This part closes the thrust bearing of a valve actuator from above and steadies the turning nut that passes through it. The datum is the housing's flat deck: a 32 mm bore goes down from it, and a 3 mm gear plate with a 32 mm hole lies on it and needs centring on that bore. Disc springs of 31.5 mm push up against the part from 1.8 mm below the deck, with 1.3 kN in service; by hand it is 2.5 kN, part of it through a 16.2 mm stop ring that stands inside the springs, close round the nut. The nut's journal is 14.97 mm, turns at up to 16 rpm and leans on the part with about 150 N; three M4 threads lie at 21.5 mm radius, 120 degrees apart, and a gear turns 9.5 mm above the deck but can sink by 0.65 mm. No one will grease it, and 10,000 are made a year.

One piece can be both lid and bearing if its material holds oil. Pressed and sintered steel does, and the press also forms the outline and screw holes; only the 15 mm bore is finished afterwards, with a sizing mandrel, because a reamer would smear its pores shut. The bore is 7.8 mm long, so 150 N makes 1.3 MPa, light work at 16 rpm.

A 31.9 mm pilot reaches 4.8 mm down through the plate into the housing, which centres the plate and meets the springs. Above it lies a 3 mm flange with three ears. With 2.2 mm screw heads it ends 8.2 mm above the deck, which leaves 0.65 mm under the sunken gear.

By hand each ear holds 833 N at 5.5 mm from the pilot's edge. The ear is some 20 mm wide there, so it sees about 150 MPa, and 78 MPa under power. Straight tangents from the 18 mm body to the ears give that width. The hand load is the one to prove by test, since porous steel is brittle.

CAD program (FreeCAD, mm):

```python
"""Retainer. Closes the thrust pack, centres the gear plate and is the nut's upper, oil-filled bearing.

Z points up from the flange's underside, which lies on the gear plate (DECK_Z), 3 mm above the housing's deck (LOWER_PLATE_Z).
"""

import math
import FreeCAD as App
import Part
from FreeCAD import Vector

PILLAR_L = 142
FLANGE_T = 6
EAR_DROP = 7
EAR_SEAT_H = 3
DECK_H = 42
BEARING_FLOOR = 8
BASE_Z = FLANGE_T + PILLAR_L - EAR_SEAT_H + EAR_DROP
NUT_D = 15
COLLAR_T = 2
THRUST_H = 9
DISC_H = 2.0
SEAT_T = 1
PACK_SHIM_T = 1.2
RETAINER_PILOT_D, RETAINER_T, RETAINER_R, RETAINER_EAR_R, RETAINER_SCREW_R = 31.9, 3, 18, 4.6, 21.5
FLOOR_Z = BASE_Z + BEARING_FLOOR
LOWER_BEARING_Z = FLOOR_Z + 2 * SEAT_T + 2 * DISC_H
COLLAR_Z = LOWER_BEARING_Z + THRUST_H
PACK_SHIM_Z = COLLAR_Z + COLLAR_T + THRUST_H
UPPER_SEAT_Z = PACK_SHIM_Z + PACK_SHIM_T
RETAINER_Z = UPPER_SEAT_Z + SEAT_T + 2 * DISC_H
PLATE_T = 3
M4_HOLE = 4.5
LOWER_PLATE_Z = BASE_Z + DECK_H
DECK_Z = LOWER_PLATE_Z + PLATE_T


def polar(radius, angle, centre=Vector(0, 0, 0)):
    return centre + Vector(radius * math.cos(math.radians(angle)), radius * math.sin(math.radians(angle)), 0)


RETAINER_SCREWS = [polar(RETAINER_SCREW_R, angle) for angle in (0, 120, 240)]


def web_outline(radius, lobes, lobe_r):
    """A circle with smaller lobes round it, joined by straight tangents."""
    spans = []
    for lobe in lobes:
        way, turn = math.degrees(math.atan2(lobe.y, lobe.x)) % 360, math.degrees(math.acos((radius - lobe_r) / lobe.Length))
        spans.append((way, turn, lobe))
    spans.sort(key=lambda span: span[0])

    edges = []
    for i, (way, turn, lobe) in enumerate(spans):
        next_way, next_turn, _ = spans[(i + 1) % len(spans)]
        if i == len(spans) - 1:
            next_way += 360
        start, end = way + turn, next_way - next_turn
        lobe_start, lobe_end = polar(lobe_r, way - turn, lobe), polar(lobe_r, way + turn, lobe)
        edges += [
            Part.LineSegment(polar(radius, way - turn), lobe_start).toShape(),
            Part.Arc(lobe_start, polar(lobe_r, way, lobe), lobe_end).toShape(),
            Part.LineSegment(lobe_end, polar(radius, start)).toShape(),
            Part.Arc(polar(radius, start), polar(radius, (start + end) / 2), polar(radius, end)).toShape(),
        ]
    return Part.Face(Part.Wire(edges))


bore = NUT_D
pilot_h = DECK_Z - RETAINER_Z

pilot = Part.makeCylinder(RETAINER_PILOT_D / 2, pilot_h, Vector(0, 0, -pilot_h))
pilot = pilot.makeChamfer(0.3, [e for e in pilot.Edges if abs(e.CenterOfMass.z + pilot_h) < 0.01])
web = web_outline(RETAINER_R, RETAINER_SCREWS, RETAINER_EAR_R).extrude(Vector(0, 0, RETAINER_T))
retainer = pilot.fuse(web).removeSplitter()

hole_z, hole_h = -pilot_h - 1, pilot_h + RETAINER_T + 2
retainer = retainer.cut(Part.makeCylinder(bore / 2, hole_h, Vector(0, 0, hole_z)))
for screw in RETAINER_SCREWS:
    retainer = retainer.cut(Part.makeCylinder(M4_HOLE / 2, hole_h, screw + Vector(0, 0, hole_z)))

result = retainer
Part.show(result)
```
